A servo motor's rotor, about 2.1 kg at 3,000 rpm, needs metal at its front end that can be cut away to balance it to G2.5. The place is a 6 mm gap between the rotor core's front face and a shaft shoulder 27 mm in diameter. The shaft's seat there is 24.54 mm; to reach it the piece must first pass over the core's own seat, 24.03 mm. Permanent magnets end beside it, between 21 and 24.7 mm from the axis. The winding's wires begin at 26.4 mm radius and need at least 3 mm of air to any metal. The rotor runs about 100 K above the workshop's temperature. We build 5,000 motors a year.

The magnets rule out steel: beside their ends it would short-circuit part of the flux. Brass doesn't, it is dense, and it turns quickly from bar.

The outside is 46 mm, which leaves 3.4 mm to the wires. The plate fills the 6 mm gap, so the shoulder backs it. G2.5 allows the rotor 2,100 g × 0.008 mm = 17 g·mm. One 5 mm hole, 4 mm deep at 18 mm radius, removes 0.67 g, or 12 g·mm, so a few holes have useful effect.

The bore is 24.50 mm. It slides freely over the core's seat and then grips its own by 0.04 mm. Brass grows more than steel and loses about 0.02 of that at 100 K, so half the grip is left when hot. Small chamfers lead it on.

The model, in build123d:

```python
"""Balancing plate."""

from build123d import *

CAST_R = 1.5
LEAD = 0.5  # chamfer on the outer edges
BALANCE_D = 46
BALANCE_T = 6
FRONT_BALANCE_BORE = 24.5


def half_section(points, rounded=(), radius=CAST_R):
    """A half section in the XZ plane; the corners listed in rounded get a radius."""
    with BuildSketch(Plane.XZ) as section:
        Polygon(*points, align=None)
        if rounded:
            fillet([section.vertices().sort_by_distance((*points[k], 0))[0] for k in rounded], radius)
    return section.sketch


def bush_bore(d, length, edge=0.3):
    """A chamfered bore from z = 0 down."""
    return [(d / 2 + edge, 0), (d / 2, -edge), (d / 2, edge - length), (d / 2 + edge, -length)]


BALANCE_OUTSIDE = [(BALANCE_D / 2 - LEAD, 0), (BALANCE_D / 2, -LEAD), (BALANCE_D / 2, LEAD - BALANCE_T), (BALANCE_D / 2 - LEAD, -BALANCE_T)]
bore = FRONT_BALANCE_BORE

with BuildPart() as plate:
    revolve(half_section(BALANCE_OUTSIDE + bush_bore(bore, BALANCE_T)[::-1]), Axis.Z)

result = plate.part
```
